A small planting robot runs on two parallel rails laid on a soil bed. Design one rail; ten are needed a year. Datum: the rail's underside, at one end.

- Wheels 70 mm across with 20 mm wide polyurethane tyres run along the top, 30 mm above the bed. The robot and its load weigh 175 N on four wheels.
- Cross ties, anchored to the bed, butt against the inner side 15 mm and 1,585 mm from the datum. Each has an M8 thread in its end, 15 mm above the bed.
- While planting, two toes hook into the outer side and pull up with 170 N each. They are 310 mm apart, 6 mm high and centred 15 mm above the bed, and they reach 7 mm in. They slide along nearly the whole rail.
- An end stop sits on top at each end, with a 7.6 mm wide, 2 mm deep key and an M5 screw 15 mm from the rail's end.
- Damp soil, under glass.

The toes, the stop's key and its screw all want a groove, along the side or the top. A 30 × 30 mm slotted profile in 6063-T6 brings those grooves with it, so the rail is only sawn to 1,600 mm and drilled. A plain square tube would need a slot milled along its whole length.

The slot opens 8.2 mm and is 9 mm deep. The 6 mm toe has 1.1 mm free above and below, and its tip stands 2 mm off the floor. A slot nut takes the stop's M5 screw anywhere along the top.

The M8 screws into the ties need two 9 mm cross holes, 15 mm from the ends. They run right through from the outer to the inner side, 15 mm above the underside. The slots alone would let no screw through to the ties, as their floors lie 12 mm apart. The 13 mm screw heads bear on both lips of the outer slot.

With the toes in mid-span, 170 N × 630 mm over about 2,500 mm³ is 43 MPa, against a yield of 170. The rail then bows up by roughly 10 mm, which the planting stroke has to absorb.

The part in FreeCAD (millimetres):

```python
"""Track rail, along x from the datum's end. The origin is in the middle of the section, 15 mm above the underside."""

import FreeCAD as App
import Part
from FreeCAD import Vector

X, Y = Vector(1, 0, 0), Vector(0, 1, 0)
PROFILE = 30
TRACK_Y = (-1130, 470)  # the rail's two ends, with room for 25 planting stations 50 mm apart
SLOT_W = 8.2
SLOT_DEPTH = 9

length = TRACK_Y[1] - TRACK_Y[0]

profile = Part.makeBox(length, PROFILE, PROFILE, Vector(0, -PROFILE / 2, -PROFILE / 2))
profile = profile.makeFillet(1.5, [e for e in profile.Edges if abs(e.Length - length) < 1e-3])

side = [(1, SLOT_W / 2), (-2.2, SLOT_W / 2), (-2.2, 8.2), (-5, 8.2), (-SLOT_DEPTH, 4.2)]
side += [(x, -y) for x, y in reversed(side)]
points = [Vector(0, PROFILE / 2 + x, y) for x, y in side]
slot = Part.Face(Part.makePolygon(points + points[:1])).extrude(X * length)
slots = [slot.rotated(Vector(0, 0, 0), X, angle) for angle in (0, 90, 180, 270)]
core = Part.makeCylinder(3.4, length, Vector(0, 0, 0), X)  # core for M8
profile = profile.cut(slots + [core])

holes = [
    Part.makeCylinder(9 / 2, PROFILE, Vector(x, -PROFILE / 2, 0), Y)
    for x in (PROFILE / 2, length - PROFILE / 2)
]  # for the M8 screws into the ties
profile = profile.cut(holes)

result = profile.removeSplitter()
Part.show(result)
```
